- Tilts a camera and lamp through 90°, from ahead to straight down, inside a spherical window of 11 mm inner radius. 50,000 a year.
- Datum: window centre, on the tilt axis (x); camera looks along −y when level.
- Camera: 8 x 8 x 4 mm body, back at y 0; a 6 mm ribbon leaves its top edge.
- Lamp: 3.8 mm flange, centred 7.2 mm below the camera's axis, two leads behind.
- Pivots: two 1.5 x 4 mm steel pins, 1.65 over a 2.2 mm knurl, inner ends at x ±6, turning in cheeks with inner faces at x ±8.7.
- Pinion: 12 teeth, module 0.5, 20°, shift +0.3, x 4.1 to 7.8, axis at y −1.9, z 10.8. It pushes with 7 N at stall.
- Fixed stop at x −9.2 to −6.2: front face y 1.43, foot z 1.4.
- Dry, no grease.

Camera, lamp, pivots and gear all have to turn inside an 11 mm sphere, so they share one moulding. PA6 takes the tooth load and runs dry against the pinion.

- **Gear:** centres of 11 mm call for a 32-tooth wheel with shift −0.3. Eight teeth cover 90°, and three more keep the mesh at the ends. The sector is 2 mm wide, within the pinion's width. Stall gives about 7/(2 x 0.5 x 0.33) = 21 MPa.
- **Pivots:** 3.4 mm axles hold the knurled pins and leave 0.15 mm of play at each cheek.
- **Seats:** an 8.15 mm square pocket puts the camera's back on the axis; a round collar holds the lamp. A 6.6 mm gap passes the ribbon.
- **Stop:** the 1.4 mm back plate runs out to the left cheek. It meets the stop's front when level and its foot when looking down, so one rib serves both ends.

The mould parts through the tilt axis; side slides form teeth and pin holes.

The part in FreeCAD (millimetres):

```python
"""Cradle. Origin at the window's centre, on the camera's back; the camera looks along -y, on a radius of the window at every tilt."""

import math
import FreeCAD as App
import Part
from FreeCAD import Vector

DRAFT, PIN_DRAFT = 1, 0.6
SEAT_PLAY = 0.15  # across a moulded seat for a part that is glued or shut in
RIB = 1.1
TILT_RANGE = 90
MODULE = 0.5
WHEEL_TEETH = 32
SECTOR_TEETH = 11
SHIFT = 0.3
BACKLASH = 0.12
MESH_ANGLE = 80
SECTOR_X = 4.4
SECTOR_W = 2
SECTOR_WEB = 0.2
SECTOR_ANGLE = 180 - MESH_ANGLE - TILT_RANGE / 2
AXLE_D = 3.4
PIVOT_D = 1.5
PIVOT_X = 6
CHEEK_X = 8.7
SIDE_PLAY = 0.15
BACK_T = 1.4
CAMERA_W = 8
HOLDER_L = 4.5
LAMP_DROP, LAMP_D, LAMP_COLLAR_R, LAMP_COLLAR_L = 7.2, 3.8, 2.9, 2.2
FLAG_H = 9  # the cradle's back runs out to the left cheek, and meets the stop there at both ends
RIBBON_GAP = 6.6
LEAD_SLOT = 1.2
HOLDER_W = CAMERA_W + 0.2 + 2 * RIB


def polar(r, degrees):
    """A point on the plane of the sector's inner face, its angle taken from y toward z."""
    return Vector(SECTOR_X, r * math.cos(math.radians(degrees)), r * math.sin(math.radians(degrees)))


def roller(x0, x1, y, z, d):
    """A cylinder along x."""
    return Part.makeCylinder(d / 2, x1 - x0, Vector(x0, y, z), Vector(1, 0, 0))


def spline(points):
    curve = Part.BSplineCurve()
    curve.interpolate(points)
    return curve.toShape()


def toothed(teeth, shift, count, middle):
    """The face of an involute wheel, or of a sector of count teeth about the angle middle."""
    pitch, pressure = MODULE * teeth / 2, math.radians(20)
    base, root, tip = pitch * math.cos(pressure), pitch + MODULE * (shift - 1.25), pitch + MODULE * (shift + 1)
    involute = lambda a: math.tan(a) - a
    thick = MODULE * (math.pi / 2 + 2 * shift * math.tan(pressure)) - BACKLASH / 2
    half = lambda r: math.degrees(thick / (2 * pitch) + involute(pressure) - involute(math.acos(min(base / r, 1))))
    radii, step = [root + (tip - root) * k / 5 for k in range(6)], 360 / teeth
    edges = []
    for k in range(count):
        a = middle + (k - (count - 1) / 2) * step
        up = [polar(r, a - half(r)) for r in radii]
        down = [polar(r, a + half(r)) for r in reversed(radii)]
        edges += [Part.makeLine(polar(root, a - step / 2), up[0]), spline(up), Part.makeLine(up[-1], down[0]),
                  spline(down), Part.makeLine(down[-1], polar(root, a + step / 2))]
    if count < teeth:
        centre, spread = polar(0, 0), count * step / 2
        edges += [Part.makeLine(polar(root, middle + spread), centre), Part.makeLine(centre, polar(root, middle - spread))]
    return Part.Face(Part.Wire(edges))


def sector_web():
    """The sector's inner face within the teeth's roots, drafted both ways from the axle."""
    r, spread = MODULE * (WHEEL_TEETH / 2 - SHIFT - 1.5), 180 * (SECTOR_TEETH - 0.5) / WHEEL_TEETH
    start, stop, centre = polar(r, SECTOR_ANGLE - spread), polar(r, SECTOR_ANGLE + spread), polar(0, 0)
    rim = Part.Arc(start, polar(r, SECTOR_ANGLE), stop).toShape()
    fan = Part.Face(Part.Wire([rim, Part.makeLine(stop, centre), Part.makeLine(centre, start)]))
    reach = SECTOR_WEB / math.tan(math.radians(DRAFT))
    ridge = Vector(SECTOR_X - SECTOR_WEB, 0, -1)
    roof = Part.Face(Part.makePolygon([ridge, Vector(SECTOR_X, reach, -1), Vector(SECTOR_X, -reach, -1), ridge]))
    return fan.extrude(Vector(-1, 0, 0)).common(roof.extrude(Vector(0, 0, r + 2)))


def rounded_square(w, r, y):
    """The outline of a square with round corners, across y."""
    a, b = w / 2, w / 2 - r
    m = b + r * math.sqrt(0.5)
    edges = []
    for k in range(4):
        turn = App.Rotation(Vector(0, 1, 0), -90 * k)
        p = [turn.multVec(Vector(x, y, z)) for x, z in ((a, -b), (a, b), (m, m), (b, a))]
        edges += [Part.makeLine(p[0], p[1]), Part.Arc(p[1], p[2], p[3]).toShape()]
    return Part.Wire(edges)


def flared(w, z0, z1, y, length):
    """A rectangular opening that widens by its draft from y toward -y."""
    wires = []
    for depth in (0, length):
        g = depth * math.tan(math.radians(PIN_DRAFT))
        x, low, high = w / 2 + g, z0 - g, z1 + g
        wires.append(Part.makePolygon([Vector(u, y - depth, v) for u, v in
                                       ((-x, low), (x, low), (x, high), (-x, high), (-x, low))]))
    return Part.makeLoft(wires, True, True)


def lead_slot():
    r, x = LEAD_SLOT / 2, (LAMP_D - 0.3 - LEAD_SLOT) / 2
    at = lambda u, v: Vector(u, 0, v - LAMP_DROP)
    outline = Part.Wire([
        Part.makeLine(at(-x, -r), at(x, -r)),
        Part.Arc(at(x, -r), at(x + r, 0), at(x, r)).toShape(),
        Part.makeLine(at(x, r), at(-x, r)),
        Part.Arc(at(-x, r), at(-x - r, 0), at(-x, -r)).toShape(),
    ])
    return Part.Face(outline).extrude(Vector(0, BACK_T, 0))


def pin_holes():
    return [roller(*sorted((s * PIVOT_X, s * CHEEK_X)), 0, 0, PIVOT_D) for s in (-1, 1)]


end = CHEEK_X - SIDE_PLAY
slope = math.tan(math.radians(PIN_DRAFT))
lamp = Vector(0, 0, -LAMP_DROP)
forward, aft = Vector(0, -1, 0), Vector(0, 1, 0)

cradle = toothed(WHEEL_TEETH, -SHIFT, SECTOR_TEETH, SECTOR_ANGLE).extrude(Vector(SECTOR_W, 0, 0))
cradle = cradle.fuse(sector_web())
for s in (-1, 1):
    cradle = cradle.fuse(roller(*sorted((s * CAMERA_W / 2, s * end)), 0, 0, AXLE_D))

# back
outline = rounded_square(HOLDER_W + 0.1, 1, 0)
back = Part.Face(outline).extrude(Vector(0, BACK_T, 0))
back = back.fuse(Part.makeBox(end, BACK_T, FLAG_H, Vector(-end, 0, -FLAG_H / 2)))
back = back.fuse(Part.makeCylinder(LAMP_COLLAR_R, BACK_T, lamp, aft)).removeSplitter()
cradle = cradle.fuse(back)

inset = HOLDER_L * slope
holder = Part.makeLoft([outline, rounded_square(HOLDER_W + 0.1 - 2 * inset, 1 - inset, -HOLDER_L)], True, True)
cradle = cradle.fuse(holder)
collar = Part.makeCone(LAMP_COLLAR_R, LAMP_COLLAR_R - LAMP_COLLAR_L * slope, LAMP_COLLAR_L, lamp, forward)
cradle = cradle.fuse(collar).removeSplitter()

seat = (CAMERA_W + SEAT_PLAY) / 2
cradle = cradle.cut(flared(2 * seat, -seat, seat, 0, HOLDER_L))
lamp_r = (LAMP_D + SEAT_PLAY) / 2
cradle = cradle.cut(Part.makeCone(lamp_r, lamp_r + HOLDER_L * slope, HOLDER_L, lamp, forward))
# the ribbon leaves the camera's edge through this gap, and turns aft over the back
cradle = cradle.cut(flared(RIBBON_GAP, seat, seat + 2 * RIB, BACK_T, BACK_T + HOLDER_L))
# way for the lamp's leads
cradle = cradle.cut(lead_slot())
for hole in pin_holes():
    cradle = cradle.cut(hole)

result = cradle.removeSplitter()
Part.show(result)
```
